Two feet, side by side with their centres 162 mm apart, carry the stand that holds a bone specimen under a test robot. On each stand two posts, 54 mm square, centred 42 and 150 mm from its rear end and flush with its inner side; a 54 mm angle braces each post outward onto the foot's top, and three more, at 42, 150 and 258 mm, tie its outer side to the floor, all 54 mm wide with M5 screws on a 27 mm grid. The robot pushes or pulls on the stand with 1,400 N, at the specimen's joint 744 mm above the floor, shared by both feet; saline may drip on them, the posts must be movable with hand tools, and 300 feet are needed a year.

Movable posts and a 27 mm screw grid call for slotted profile. Nuts slide in its slots, so nothing on the foot needs drilling, and the piece is simply sawn to length from bought 6063 extrusion.

The braces choose the section. The post takes 54 mm of the top and the angle beside it another 54, so the foot is 108 mm wide, or four slots. The floor angles stand 54 mm high, so it is two slots tall.

The last floor angle ends at 258 + 27 = 285 mm. I saw the foot at 310 mm, which leaves 25 mm beyond it. The long end toward the front spreads the floor fixings over 216 mm, where the posts alone would span 108.

Pushed straight down or pulled straight up, each foot carries 700 N, little for a section this size, so stiffness is helped more by the wide spacing than by the metal. A sideways push is harsher: it tips the stand, and presses one foot and lifts the other with 1,400 × 744 / 162 = 6,430 N. The posts, flush with the inner sides, are only 162 - 54 = 108 mm apart across the stand, so at the feet's tops the lifted pair can pull with 1,400 × (744 - 54) / 108 = 8,940 N. It hangs on slot lips 1.6 mm thick, which I haven't shown to hold. Before the robot pushes sideways with its full force, a whole stand, fixed to the floor by its six angles, must hold 1,400 N pulled sideways at 744 mm. The bare aluminium may stain in saline, and should be wiped dry.

The part in CadQuery (millimetres):

```python
"""Stand foot, lying along z: its front end is at z = 0, its rear end at z = 310, and its top faces -y."""

import cadquery as cq

GRID = 27
SLOT = [(3.1, 0), (3.1, 1.6), (6, 1.6), (6, 5), (3.2, 7.6)]  # half of a 6 mm T-slot: across and deep
CORE_HOLE, VOID, FLUTES, FLUTE = 5, 16, (7.5, 11), 0.4  # fine grooves on both sides of each slot: how far out, and their depth
FOOT_FRONT = -214
FOOT_BACK = 96
FOOT_L = FOOT_BACK - FOOT_FRONT


def slotted_side(half, out, cells):
    """The corners along one side of the profile, from its left end to its right end, at v = -out."""
    half_cell = [(u + s * FLUTE, FLUTE * (s == 0)) for u in FLUTES[::-1] for s in (1, 0, -1)] + SLOT
    side = [(1 - half, -out)]
    for k in range(cells):
        middle = (k + 0.5) * GRID - half
        side += [(middle - u, v - out) for u, v in half_cell] + [(middle + u, v - out) for u, v in half_cell[::-1]]
    return side + [(half - 1, -out)]


def profile(nx, ny, length):
    """A slotted profile of nx by ny cells, with its core holes and its voids."""
    w, h = nx * GRID / 2, ny * GRID / 2
    corners = slotted_side(w, h, nx) + [(-v, u) for u, v in slotted_side(h, w, ny)]
    corners += [(-u, -v) for u, v in corners]
    voids = [(i * GRID - w, 0) for i in range(1, nx, 2)]
    return (
        cq.Workplane("XY")
        .polyline(corners)
        .close()
        .rarray(GRID, GRID, nx, ny)
        .circle(CORE_HOLE / 2)
        .pushPoints(voids)
        .polygon(4, 2 * VOID)
        .extrude(length)
    )


result = profile(4, 2, FOOT_L)
```
